Between a round sonar and a zinc anode under an underwater vehicle's belly there is a gap where lines and weed could lodge, and this piece fills it. The hull is of aluminium 6061-T6, and its belly has a flat 60 mm wide. Along it, measured forward from the sonar's edge, the anode begins at 68.5 mm; it is 60 mm wide and stands 19 mm off the flat. Two blind M5 threads, 9.8 mm deep, lie 42.5 mm from the sonar's edge and 20 mm to each side of the centre line. Apart from knocks in handling it carries no load. It is always in sea water, and ten a year are needed.

The anode's section simply carries on: 60 wide and 19 high, so there is no step for a line to catch on. The length is 63 mm, which leaves 1 mm to the anode and 4.5 mm to the sonar, and the piece comes off without disturbing either.

It is milled from 6061-T6 flat bar in two set-ups, the hull's own alloy, so the two make no galvanic pair. The upright corners are rounded to 4 mm.

Two M5 screws go through counterbores 6 mm deep, which sink their 5 mm heads below the surface. That leaves 13 mm under the heads, so a standard 20 mm screw enters the hull by 7 mm and stays clear of the bottom of the blind thread.

The model, in build123d:

```python
"""Keel block.

x runs forward from the block's aft end, which lies 4.5 mm ahead of the sonar's edge, and z from
the hull's flat outward, which is down in use. KEEL_BLOCK_X and PLATE_ANODE_X are places along the
whole vehicle, measured from its stern; only their difference counts here.
"""

from build123d import *

MIDDLE = Align.CENTER
HIGH = Align.MAX
HANGING = (MIDDLE, MIDDLE, HIGH)
BOTH = (1, -1)
CLEAR = {2.5: 2.9, 3: 3.4, 4: 4.5, 5: 5.5, 6: 6.6, 8: 9}  # ISO 273 medium
COUNTERBORE = {4: 8, 5: 10, 6: 11}
KEEL_W, KEEL_H, KEEL_SCREW_Y, KEEL_SEAT = 60, 19, 20, 13
KEEL_BLOCK_X = 1180
PLATE_ANODE_X = 1244
KEEL_GAP = 1
KEEL_SCREW_X = 38


def sunk(places, depth):
    return [place * Pos(0, 0, -depth) for place in places]


KEEL_SCREWS = [Pos(KEEL_SCREW_X, s * KEEL_SCREW_Y, KEEL_SEAT) for s in BOTH]


def holes(places, d, depth, above=0):
    with Locations(*sunk(places, -above)):
        Cylinder(d / 2, depth + above, align=HANGING, mode=Mode.SUBTRACT)


def screw_holes(places, size, depth, above):
    """Clearance holes under counterbores, whose floors are the places."""
    holes(places, CLEAR[size], depth)
    holes(places, COUNTERBORE[size], 0, above)


length = PLATE_ANODE_X - KEEL_GAP - KEEL_BLOCK_X
with BuildPart() as keel:
    with BuildSketch():
        with Locations((length / 2, 0)):
            RectangleRounded(length, KEEL_W, 4)
    extrude(amount=KEEL_H)
    screw_holes(KEEL_SCREWS, 5, KEEL_SEAT, KEEL_H)

result = keel.part
```
